Please design the seal between the moving carriage of a rising rangehood and its fixed casing.

The carriage is a stainless box, 1050 x 70 mm in plan, and slides 300 mm up and down through the seal. Its guides let it shift 1 mm endwise and 0.15 mm across, either way. They also let it lean, so that near the bottom of its stroke it can stand 0.8 mm off centre across at the seal. Its front has a panel and, above that, a recess 950 mm wide and 48 mm high. Both pass the seal on the way, but are clear of it at either end of the stroke. Above the seal lies a flat steel plate with a 1054 x 74 mm opening, centred on the carriage. Below it is the casing's top, 1090 x 96 mm. Ten M3 screws pull the two together, at x = 0, ±255 and ±510 mm and y = ±42 mm from the centre. The clamped gap is 0.45 mm along the front and rear, where the casing has flanges 11 mm wide. Its end walls stop 1.2 mm lower.

Fan suction is up to 250 Pa. The air is warm, damp and greasy. Drag on the carriage should stay near 25 N. The seal must come away with the plate for cleaning. We need 2,000 a year.

The seal has to touch the carriage all round without gripping it, so it is a flat frame with a thin lip. NBR stands up to grease. At 0.5 mm thick it is squeezed slightly in the 0.45 mm gap, and its lip bends easily. Over the end walls the gap is 1.65 mm, so the rubber alone would leave a slit 1.15 mm high and 74 mm long at each end. A closed-cell foam strip of 74 x 4 x 2 mm is therefore glued under each end of the frame, flush with its outer edge, and is squeezed to 1.15 mm on the wall.

The window is 1047 x 67 mm, so the rubber overlaps the carriage by 1.5 mm all round. The plate's opening leaves 3.5 mm of lip free to flex. Less overlap would lower the drag, but 0.2 mm a side, for one, is too little. When the carriage shifts 1 mm endwise, a gap of 0.8 mm would open at one end. Across, 0.15 mm of play would leave an overlap of 0.05 mm, less than the 0.25 mm or so to which a steel-rule die cuts, and when the lowered carriage leans by 0.8 mm a gap of 0.6 mm would open. With 1.5 mm, a lean of 0.8 mm and a cutting error of 0.25 mm still leave 0.45 mm at front and rear. At the ends, a shift of 1 mm and the same error leave 0.25 mm. Whether the drag is near 25 N must be measured.

The outside is 1094 x 96 mm, which takes in all the screws. Their holes are 4 mm, so the M3 screws do not drag the rubber as they turn. The rubber is one flat outline, cut with a steel-rule die. Adhesive on the upper face keeps the frame on the plate when that is lifted off.

The part in OpenSCAD (millimetres):

```openscad
// Wiper.

$fn = 96;

SIDES = [-1, 1];
CASE_W = 1090;
CASE_D = 96;
RIM_SCREW_Y = 42;
RIM_SCREW_PITCH = 255;
GASKET_HOLE = 4;
WIPER_W = CASE_W + 4;
WIPER_T = 0.5;
WIPER_GRIP = 1.5;
FOAM_L = 74;
FOAM_W = 4;
FOAM_T = 2;  // free; 1.15 as squeezed
CAR_W = 1050;
CAR_D = 70;
RIM_HOLES = [for (s = SIDES, k = [-2:2]) [k * RIM_SCREW_PITCH, s * RIM_SCREW_Y]];
CORNER_R = 2;
eps = 0.01;

module outline() {
    offset(r = CORNER_R)
        offset(delta = -CORNER_R)
            square([WIPER_W, CASE_D], center = true);
}

module opening() {
    square([CAR_W - 2 * WIPER_GRIP, CAR_D - 2 * WIPER_GRIP], center = true);
}

module holes() {
    for (p = RIM_HOLES)
        translate(p)
            circle(d = GASKET_HOLE);
}

module wiper() {
    translate([0, 0, -WIPER_T])
        linear_extrude(WIPER_T)
            difference() {
                outline();
                opening();
                holes();
            }
}

// Foam strips, glued under the rubber's ends
module foam() {
    for (s = SIDES)
        translate([s * (WIPER_W - FOAM_W) / 2, 0, -WIPER_T - FOAM_T])
            linear_extrude(FOAM_T + eps)
                square([FOAM_W, FOAM_L], center = true);
}

union() {
    wiper();
    foam();
}
```
